Round a robot's base, the moving cable loops need a wall, and this part closes the front half; a second half meets it at ±90°. Heights count from a ledge on the cast base: the base's rim, 862 mm across, has M6 holes at 12 mm, and a half ring for cams, about 3 kg with a seat of the same diameter, is carried on this wall by M6 screws at 115 mm and has its lip at 125 mm, all at ±36° and ±81° from the front. Conduits inside reach 388 mm radius, weld spatter and boots come from outside, and 1,500 are needed a year.

Spatter and boots call for steel rather than plastic, and the cam ring needs a wall that holds its shape. A half cylinder does so in 2 mm DC01 sheet, since its curve makes it stiff. It is cut flat by laser with all eight holes, rolled to 862 mm inside and powder coated, so it needs no forming tool.

The wall is 125 mm high and fills the space from ledge to lip. The ledge takes the weight, and the lower screws only hold it to the rim. The inside stays 43 mm clear of the conduits.

Each end stops 0.2° short of the half circle. That leaves a joint of about 3 mm between the halves, room for rolling errors, but left open it would let dust and small drops of weld spatter pass. So the wall has a steel strip at each end, 1 mm thick, 30 mm wide and as high as the wall, spot-welded outside between rolling and coating. Of its width, 15 mm stands past the end, covers the joint and laps 12 mm over the second half. That half must have no strips of its own; it slides in under these from behind, and they spring by the 0.2 mm that this takes. They lie on it without a seal, so some fine dust can still creep in. The sheet's outer edges are broken by 0.3 mm for hands and paint; those of the holes and strips are drawn sharp and must be deburred before coating.

The model, in FreeCAD:

```python
"""Front drum. z counts from the underside of the base, so the ledge lies at z = 113; x looks to the front."""

import math
import FreeCAD as App
import Part
from FreeCAD import Vector

CLEARANCE = {3: 3.4, 4: 4.5, 5: 5.5, 6: 6.6, 8: 9, 10: 11, 12: 13.5, 16: 17.5, 24: 25}
DRUM_Z = (113, 238)
DRUM_D, DRUM_T, DRUM_SCREW_Z, DRUM_SCREW_ANGLES = 866, 2, (125, 228), (-81, -36, 36, 81)
SEAM = 0.2  # degrees off each end of the half circle
SHEET_EDGE_BREAK = 0.3
STRIP_T, STRIP_W = 1, 30  # cover strips, spot-welded outside; half their width stands past the end
Z = Vector(0, 0, 1)


def polar(r, angle):
    return r * math.cos(math.radians(angle)), r * math.sin(math.radians(angle))


def cleared(r, angle, z, size, depth):
    """A radial clearance drill that reaches 1 mm past both sides of the sheet."""
    start = Vector(*polar(r - depth - 1, angle), z)
    return Part.makeCylinder(CLEARANCE[size] / 2, depth + 2, start, Vector(*polar(1, angle), 0))


DRUM_ANGLES = (SEAM - 90, 90 - SEAM)
STRIP_LAP = math.degrees(STRIP_W / DRUM_D)  # half a strip's width, in degrees
DRUM_HOLES = [cleared(DRUM_D / 2, angle, z, 6, DRUM_T) for angle in DRUM_SCREW_ANGLES for z in DRUM_SCREW_Z]


def curved(r0, r1, z0, z1, angles):
    corners = [Vector(r0, 0, z0), Vector(r0, 0, z1), Vector(r1, 0, z1), Vector(r1, 0, z0)]
    profile = Part.Face(Part.makePolygon(corners + corners[:1]))
    profile.rotate(Vector(0, 0, 0), Z, angles[0])
    return profile.revolve(Vector(0, 0, 0), Z, angles[1] - angles[0])


def make_front_drum():
    drum = curved(DRUM_D / 2 - DRUM_T, DRUM_D / 2, *DRUM_Z, DRUM_ANGLES)
    drum = drum.makeChamfer(SHEET_EDGE_BREAK, drum.Edges)
    for end in DRUM_ANGLES:
        drum = drum.fuse(curved(DRUM_D / 2, DRUM_D / 2 + STRIP_T, *DRUM_Z, (end - STRIP_LAP, end + STRIP_LAP)))
    return drum.cut(DRUM_HOLES)


result = make_front_drum()
Part.show(result)
```
